Design the sunken housing for an emergency stop button in the side of a transfer cart, so that passing loads cannot strike the button but a gloved hand can. The button mounts in a standard 22 mm panel hole; its head is 40 mm across and stands 35 mm above the panel, and must end at least 10 mm behind the cart's outer face. The housing enters a 98 mm square cut-out with R8 corners, centred on the button, and joins the back of a frame that lies on the outer face and has an 88 mm square opening. A blow of 500 N on the button must not dent it. It works in dust and occasional rain, and 80 are made each year.

A square pan folded from one sheet gives both the panel for the button and the walls round it, without a drawing die. I use 2 mm DC01, laser-cut, with four walls bent up and the corners closed to 0.5 mm and welded, along with the 5 mm bend reliefs at the floor. It is powder coated after it joins its frame.

Outside it is 92 mm square. That leaves 3 mm along each side of the cut-out but only 0.9 mm at its R8 corners, so the corner seams are ground flush outside, and the weld to the frame stops 5 mm short of each corner. The inside comes to 88 mm, level with the frame's opening. Fingers get 24 mm on each side of the head.

The pan is 50 mm deep. Less the sheet, the floor lies 48 mm behind the outer face, so the 35 mm head ends 13 mm inside it. The floor has a single 22.5 mm hole in its middle. Walls on all four sides stiffen it against the blow.

The model, in OpenSCAD:

```openscad
// Stop pan. The back of its floor lies on z = 0; its open rim, at z = -50, lies in the plane of the cart's outer face.

$fn = 96;
eps = 0.01;

SIDES = [-1, 1];
PAN = 92;
PAN_DEPTH = 50;
SHEET = 2;
SHEET_R = 2;
BUTTON_HOLE = 22.5;

// A rectangle hanging from y = 0, with its two top corners rounded.
module round_top(span, depth, r) {
    hull() {
        for (k = SIDES)
            translate([k * (span / 2 - r), -r])
                circle(r);
        translate([-span / 2, -depth])
            square([span, depth - r]);
    }
}

// The section of a bent sheet: a floor with a flange down each side; r is the inner bend radius.
module bent_section(span, depth, t, r) {
    difference() {
        round_top(span, depth, r + t);
        translate([0, -t])
            round_top(span - 2 * t, depth - t + eps, r);
    }
}

// Sheet with four flanges folded down from its face on z = 0. The corners close to 0.5, but for a 5 mm relief next to that face, and are welded shut; the beads are not drawn
module pan(w, h, depth) {
    corner = SHEET + SHEET_R + 1;

    rotate([90, 0, 0])
        linear_extrude(height = h - 2 * corner, center = true)
            bent_section(w, depth, SHEET, SHEET_R);
    rotate([90, 0, 90])
        linear_extrude(height = w - 2 * corner, center = true)
            bent_section(h, depth, SHEET, SHEET_R);

    for (k = SIDES) {
        translate([0, k * (h - SHEET) / 2, -(depth + corner) / 2])
            cube([w, SHEET, depth - corner], center = true);
        translate([k * (w - SHEET) / 2, 0, -(depth + corner) / 2])
            cube([SHEET, h - 2 * (SHEET + 0.5), depth - corner], center = true);
    }
}

difference() {
    pan(PAN, PAN, PAN_DEPTH);
    translate([0, 0, -SHEET - eps])
        cylinder(h = SHEET + 2 * eps, r = BUTTON_HOLE / 2);
}
```
